This rod joins two wheels that act as moving fulcrums under a treadmill's leaf springs. It must drive both together and keep them turning in step.

All positions are from the rod's middle. An actuator pushes there with up to 1,500 N through a yoke 28.6 mm wide with a 17.86 mm hole, in which the rod turns. Each wheel has a 9.6 mm bore and a hub from 267 to 314 mm out, with a 3 mm cross hole for a spring pin at 310 mm. The wheels' gear teeth resist the push about 271 mm out. The springs' load passes straight through the wheels to their tracks, not along the rod.

Dry, dusty surroundings. We build 2,000 machines a year with one rod each.

Bending in the middle decides the material. With half the push at each gear, 750 N x 271 mm = 203 N·m. The yoke's hole admits a 17.46 mm bar, whose section modulus is 523 mm³, so the stress is about 390 MPa. Mild steel yields at 235 MPa. Tempered 42CrMo4 carries it with room to spare.

The rod is sawn from bar to 632 mm. Both ends are turned to 9.5 mm from 266.5 mm outward, which leaves a shoulder 0.5 mm clear of each hub, so that the pin alone sets the wheel's place along the rod. The journals run 2 mm past the hubs and have 0.5 mm chamfers for entry. A 3 mm cross hole 310 mm out on each side takes the pin that makes wheel and rod turn as one. Zinc plating is enough for a dry room.

CAD program (CadQuery, mm):

```python
"""Cushion rod."""

import cadquery as cq

SIDES = (1, -1)  # right, left
CUSHION_X = 295
GEAR_X = -20
GEAR_W = 8
HUB_END = 19
ROD_D = 17.462
ROD_END_D = 9.5
PIN_X = 15
ROD_X, ROD_SHOULDER_X = CUSHION_X + HUB_END + 2, CUSHION_X + GEAR_X - GEAR_W


pin_holes = (
    cq.Workplane("YZ")
    .pushPoints([(0, s * (CUSHION_X + PIN_X)) for s in SIDES])
    .circle(3 / 2)
    .extrude(ROD_D / 2, both=True)
)

rod = (
    cq.Workplane("XY")
    .cylinder(2 * ROD_X, ROD_END_D / 2)
    .edges("%CIRCLE")
    .chamfer(0.5)
    .union(cq.Workplane("XY").cylinder(2 * ROD_SHOULDER_X - 1, ROD_D / 2))
    .cut(pin_holes)
)

result = rod
```
